A robot's cables lie in a rolling loop inside a steel drum round its base. As the robot turns, the fold of the loop glides along the drum's inner wall, and bare painted steel would wear the cable jackets.

- The drum is in two halves, each with an inner radius of 158.3 mm and reaching from 18 to 221 mm above the floor.
- A collar with screws stands inside the wall up to 38 mm.
- From the seam between the halves, the fold sweeps about 86° into one half and 70° into the other.
- The cable bundle is 25 mm thick and needs its room, so the wall may lose only a few millimetres.
- Welding dust gets in; temperatures run from 10 to 40 °C.
- One for each half, 3,000 a year, preferably the same piece for both.

One shape serves both halves if it covers the longer sweep. I make it 100° of arc, which leaves 14° beyond the fold when it starts at the seam.

It is PET sheet, 2 mm thick: smooth and tough against cable jackets, and it takes little of the bundle's room. The height runs from 42 to 218 mm, so it clears the collar by 4 mm and stays 3 mm below the drum's edge.

The blank is a plain rectangle of about 275 × 176 mm, laser cut and then rolled warm to an outer radius of 158.3 mm, so that it lies against the steel without springing off. It has no holes. Screw heads or rivets would stand in the cables' way, so it is glued over its whole back.

The part in OpenSCAD (millimetres):

```openscad
// Slide lining. Lies against the inside of a drum half, centred on +x.

$fn = 360;

DRUM = 322;
DRUM_SHEET = 2.66;
// the plastic lining on which the fold of the loop glides
SLIDE_SHEET = 2;
SLIDE_ARC = 100;
SLIDE_Z = [42, 218];

low = SLIDE_Z[0];
high = SLIDE_Z[1];

module lining() {
    rotate([0, 0, -SLIDE_ARC / 2])
        rotate_extrude(angle = SLIDE_ARC)
            translate([DRUM / 2 - DRUM_SHEET - SLIDE_SHEET, low])
                square([SLIDE_SHEET, high - low]);
}

lining();
```
